- Turns an eccentric's rotation into a 40 mm up-and-down stroke that shakes a basket in a hot bath.
- Datum: the yoke's middle, level with the shaft at mid-stroke.
- Eccentric: 72 mm disc, 20 mm throw, 26 rpm.
- Side guides stand 128.6 mm apart. A lower guide, 92 to 162 mm below the shaft, has a channel 30.6 mm wide and 20.6 mm deep.
- The basket's cradle has a back plate 130 x 60 mm, centred 240 mm below the datum on the yoke's front face.
- Pull on the eccentric: up to 100 N, all of it from the basket, which hangs 100 mm in front of the yoke's mid-plane.
- Warm acid vapour, no grease.
- Made at a rate of 40 a year.

The yoke is a slotted head on a stem, cut from 20 mm polypropylene plate so that it can be welded to the cradle. No grease is allowed, so it runs plastic against its guides.

The slot is 72.3 mm wide, 0.3 mm over the disc, and 114 mm long: the disc's 72 mm, 40 mm of side movement and 1 mm spare at each end. The head, 128 x 100 mm, leaves 13.9 mm above the slot. With 100 N in the middle of a 121 mm span, that bar sees 3,025 / 639 = 4.7 MPa.

The stem is 30 mm wide. The basket's overhang bends it with 100 x 100 / 2,000 = 5 MPa. It ends 245 mm below the middle, so it laps the cradle's back plate by 35 mm for the weld. Inner corners at the head have 6 mm radii.

Outline and slot get a finish pass on the router, since both slide.

CAD program (build123d, mm):

```python
"""Yoke."""

import math
from build123d import *

ROUTER_R = 5  # inside corners
THROW = 20
ECCENTRIC_D = 72
SLIDING_PLAY = 0.3
YOKE, YOKE_T, STEM, STEM_END = (128, 100), 20, 30, -245
CUT = Mode.SUBTRACT


def span(u0, u1, v0, v1, radius=0, mode=Mode.ADD):
    """In a sketch: the rectangle between these edges."""
    with Locations(((u0 + u1) / 2, (v0 + v1) / 2)):
        if radius:
            RectangleRounded(abs(u1 - u0), abs(v1 - v0), radius, mode=mode)
        else:
            Rectangle(abs(u1 - u0), abs(v1 - v0), mode=mode)


def slots(length, width, points, angle=0, mode=CUT):
    """In a sketch: slots with round ends."""
    with Locations(*points):
        SlotOverall(length, width, rotation=angle, mode=mode)


def round_off(sketch, points, radius=ROUTER_R):
    """In a sketch: rounds the corners that lie at these points."""
    fillet([v for v in sketch.vertices() if any(math.dist((v.X, v.Y), p) < 0.01 for p in points)], radius)


with BuildPart() as part:
    with BuildSketch() as sketch:
        RectangleRounded(*YOKE, 8)
        span(-STEM / 2, STEM / 2, STEM_END, 0)
        round_off(sketch, [(-STEM / 2, -YOKE[1] / 2), (STEM / 2, -YOKE[1] / 2)], 6)
        slots(ECCENTRIC_D + 2 * THROW + 2, ECCENTRIC_D + SLIDING_PLAY, [(0, 0)])
    extrude(amount=YOKE_T)

result = part.part
```
